Outdoor insulator that carries a 24 kV conductor through the earthed cover of an oil-filled transformer. Heights count from the cover's top face.

- Cover hole 74 mm. A gasket, 76 to 96 mm in diameter, is squeezed to 4.8 mm under the insulator.
- A split clamp ring presses down at 39 mm height, between 92 and 108 mm diameter.
- Conductor: 12.7 mm rod, inserted from below. It has a paper sleeve of 37 mm up to 75 mm height, and a brass key, 34.9 × 15.9 × 20 mm, whose top stands at 420 mm.
- The key must not turn when the terminal's nuts are tightened.
- A 53 mm brass cap seals on the top face at 447 mm.
- Oil must fill the inside up to the cap.
- Sideways pull 500 N at 490 mm; impulse 125 kV; at least 25 mm of surface path per kV.
- Next insulator 435 mm away. 900 a year.

Rain, sun and 125 kV on one side and hot oil on the other point to glazed porcelain. It is turned and slotted before firing; afterward only the two sealing seats are ground.

The body is 82 mm across with a 40 mm bore, which passes the key and the sleeve and leaves oil room round them. A 110 mm flange takes the gasket below and the clamp ring above. The tail is 70 mm across, for the 74 mm hole, and reaches 75 mm under the cover's top face.

Four sheds of 166 mm, 91 mm apart, stretch the surface path beyond the 600 mm needed. Their undersides are hollowed to form drip edges.

Near the top the bore narrows to 20 mm, so key and cap clamp the head between them. A slot 17.5 mm wide holds the key against turning.

The 500 N pull acts 451 mm above the flange and gives 4.4 MPa in the body.

The part in FreeCAD (millimetres):

```python
"""HV porcelain."""

import math

import FreeCAD as App
import Part
from FreeCAD import Vector

EDGE = 0.5
SQUEEZE = 0.8  # flat rubber is drawn at its free thickness and sits at this share of it
BUSHING_GASKET = 6
BUSHING_SEAT = BUSHING_GASKET * SQUEEZE
HV_BODY_D, HV_TOP = 82, 447
HV_SHEDS, HV_SHED_D, HV_SHED_Z, HV_SHED_PITCH = 4, 166, 120, 91  # heights are those of the drip edges
HV_SHED_RIM, HV_SHED_UNDERCUT, HV_SHED_RISE = 8, 9, 29
HV_FLANGE_D, HV_FLANGE_TOP = 110, 39
HV_TAIL_D, HV_TAIL, HV_BORE = 70, -75, 40
HV_THROAT_D, HV_THROAT_L, HV_THROAT_CONE = 20, 25, 12  # the bore narrows under the cap
HV_SLOT_W, HV_SLOT_H = 17.5, 22  # two flats in the bore hold the stem's key
HV_CAP_D = 53


def outline(corners):
    """A face in the XZ plane through corners (x, z); a third number rounds that corner."""
    points = [Vector(c[0], 0, c[1]) for c in corners]
    ends = []
    for i, corner in enumerate(corners):
        p = points[i]
        if len(corner) == 2:
            ends.append((p, p, p))
            continue
        radius = corner[2]
        back = (points[i - 1] - p).normalize()
        ahead = (points[(i + 1) % len(points)] - p).normalize()
        half = back.getAngle(ahead) / 2
        setback = radius / math.tan(half)
        middle = p + (back + ahead).normalize() * (radius / math.sin(half) - radius)
        ends.append((p + back * setback, middle, p + ahead * setback))
    edges = []
    for i, (start, middle, end) in enumerate(ends):
        edges.append(Part.LineSegment(ends[i - 1][2], start).toShape())
        if len(corners[i]) == 3:
            edges.append(Part.Arc(start, middle, end).toShape())
    return Part.Face(Part.Wire(edges))


body, rim, flange, throat = HV_BODY_D / 2, HV_SHED_D / 2, HV_FLANGE_D / 2, HV_THROAT_D / 2
roof = HV_TOP - HV_THROAT_L
corners = [(HV_BORE / 2, HV_TAIL), (HV_TAIL_D / 2, HV_TAIL, 5), (HV_TAIL_D / 2, BUSHING_SEAT), (flange, BUSHING_SEAT, 2),
           (flange, HV_FLANGE_TOP, 2), (body, HV_FLANGE_TOP, 4)]
for k in range(HV_SHEDS):
    z = HV_SHED_Z + k * HV_SHED_PITCH
    corners += [(body, z + HV_SHED_UNDERCUT, 6), (rim, z, 3), (rim, z + HV_SHED_RIM, 4)]
    corners += [(body, z + HV_SHED_RISE, 24)] if k < HV_SHEDS - 1 else [(body + 3, z + HV_SHED_RISE, 40)]
corners += [(HV_CAP_D / 2 + 1.5, HV_TOP, 2), (throat, HV_TOP), (throat, roof - HV_SLOT_H), (HV_BORE / 2, roof - HV_SLOT_H - HV_THROAT_CONE)]
part = outline(corners).revolve(Vector(0, 0, 0), Vector(0, 0, 1), 360)

slot_l = HV_SLOT_H + HV_THROAT_CONE
slot = Part.makeCylinder(HV_BORE / 2 - EDGE, slot_l, Vector(0, 0, roof - slot_l))
slot = slot.common(Part.makeBox(HV_BORE, HV_SLOT_W, slot_l, Vector(-HV_BORE / 2, -HV_SLOT_W / 2, roof - slot_l)))

result = part.cut(slot)
Part.show(result)
```
